A drone's tail is screwed down on an aluminium seat, and this cross-frame holds up the seat's rear end inside the tail cone. Heights are from the ground. The seat is 38 mm wide and 8 mm thick, its top is at 322 mm, and it ends flush with the frame's rear face. The cone's inside here is an oval with its bottom at 237 mm, about 74 mm wide at 275 mm and 67 mm wide at 322 mm. Nothing may rise above 322 mm, where the tail begins. Three motor leads, a sensor lead and the pusher motor's cooling air pass through between about 260 and 300 mm. The tail pushes up or down with about 40 N, and at worst all of it comes here. The aircraft flies outdoors; 150 frames are needed a year.

The frame is a bridge under the seat with an open middle. Plywood 3 mm thick, routed to shape, bonds well to both the shell and the seat.

A slot 38.2 mm wide, open at the top and 8.1 mm deep, takes the seat flush with the frame's top at 322 mm. The wood left on each side of it, about 14 mm wide, keeps the seat from shifting sideways.

The window below is 48 mm wide and runs from 259 to 304 mm, with 12 mm corners. It passes the leads and leaves the cooling air a wide path. Between window and seat a beam 9.9 mm deep remains. With 40 N spread over a 48 mm span it sees 40 x 48 / 8 = 240 N mm, and 240 / 49 = 4.9 MPa.

About 12 mm of wood stays at each side and 22 mm at the bottom, so the frame also keeps the cone's shell round. The outline leaves 0.1 mm for the bond.

The model, in CadQuery:

```python
"""Rear cone frame.

The finished plate lies flat: x to port, y up from the ground, z forward. In the hull's own lines y runs aft and z up from the ground.
"""

import math
import cadquery as cq

HULL_WALL = 1.3
BOND = 0.1  # between a shell and what is bonded into it
SLOT_PLAY = 0.2  # of the seat in its slot, across the width
PLY = 3
CONE = [(1200, 52, 222, 285, 347, 2.2), (1320, 46, 226, 281, 334, 2.2), (1425, 42, 230, 278, 325, 2.2), (1455, 41, 231, 277, 330, 2.2), (1485, 41, 232, 277, 347, 2.4),
        (1540, 40, 233, 276, 362, 2.6), (1680, 38, 236, 275, 362, 2.6), (1725, 37, 237, 275, 349, 2.4), (1752, 37, 238, 275, 320, 2.1), (1772, 37, 238, 275, 312, 2)]
CONE_FRAME_Y = (1514, 1670)
SEAT = (38, 8)
SEAT_TOP = 322


def sin(angle):
    return math.sin(math.radians(angle))


def cos(angle):
    return math.cos(math.radians(angle))


def spread(a, b, count):
    return [a + (b - a) * k / (count - 1) for k in range(count)]


def through(rows, s):
    """The row at station s, on curves that pass through the given rows and never overshoot them."""
    k = min(max(sum(r[0] <= s for r in rows) - 1, 0), len(rows) - 2)
    rate = lambda i: [(v - u) / (rows[i + 1][0] - rows[i][0]) for u, v in zip(rows[i][1:], rows[i + 1][1:])]
    slope = lambda i: [2 * p * q / (p + q) if p * q > 0 else 0 for p, q in zip(rate(max(i - 1, 0)), rate(min(i, len(rows) - 2)))]
    h = rows[k + 1][0] - rows[k][0]
    t = (s - rows[k][0]) / h
    if not 0 <= t <= 1:
        return [a + t * h * p for a, p in zip(rows[k][1:], rate(k))]
    return [(1 + 2 * t) * (1 - t) ** 2 * a + t * (1 - t) ** 2 * h * p + t * t * (3 - 2 * t) * b + t * t * (t - 1) * h * q
            for a, b, p, q in zip(rows[k][1:], rows[k + 1][1:], slope(k), slope(k + 1))]


def oval_point(y, row, turn):
    w, z0, mid, z1, n = row
    r = (abs(cos(turn)) ** n + abs(sin(turn)) ** n) ** (-1 / n)
    return cq.Vector(w * r * cos(turn), y, mid + (z1 - mid if sin(turn) > 0 else mid - z0) * r * sin(turn))


def hull_normal(rows, y, turn):
    at = lambda s, t: oval_point(s, through(rows, s), t)
    return (at(y + 0.5, turn) - at(y - 0.5, turn)).cross(at(y, turn + 0.1) - at(y, turn - 0.1)).normalized()


def hull_point(rows, y, turn, wall=0.0):
    """A point of a hull's section at y, turn degrees from port over the top, wall below the outside."""
    normal = hull_normal(rows, y, turn)
    across = cq.Vector(normal.x, 0, normal.z)
    return oval_point(y, through(rows, y), turn) - across * (wall / across.Length ** 2)


def oval(point):
    """A section's wire from its points by angle: an upper and a lower curve."""
    section = cq.Workplane("XY")
    for start, up in ((0, 1), (180, -1)):
        points = [point(start + turn) for turn in spread(0, 180, 19)]
        ways = [(0, up * math.dist(points[0], points[1])), (0, -up * math.dist(points[-2], points[-1]))]
        section = section.spline(points, tangents=ways, parameters=list(range(19)), scale=False)
    return section.close()


def frame_outline(rows, y, t, inset=HULL_WALL + BOND):
    """What fits into a hull from y to y + t, in x and z."""
    def point(turn):
        p = min((hull_point(rows, s, turn, inset) for s in (y, y + t)), key=lambda p: p.x * cos(turn) + p.z * sin(turn))
        return (p.x, p.z)
    return oval(point)


def window(x, y, t):
    """A block over the given spans of x and y, t thick about z = 0."""
    return cq.Workplane("XY").box(x[1] - x[0], y[1] - y[0], t).translate(((x[0] + x[1]) / 2, (y[0] + y[1]) / 2, 0))


def about(centre, size):
    return (centre - size / 2, centre + size / 2)


y = CONE_FRAME_Y[1]

result = (
    frame_outline(CONE, y, PLY)
    .extrude(PLY / 2, both=True)
    .intersect(window((-60, 60), (200, SEAT_TOP), 2 * PLY))
    .cut(window(about(0, SEAT[0] + SLOT_PLAY), (SEAT_TOP - SEAT[1] - 0.1, 400), 2 * PLY))
    .cut(window((-24, 24), (259, 304), 2 * PLY).edges("|Z").fillet(12))
)
```
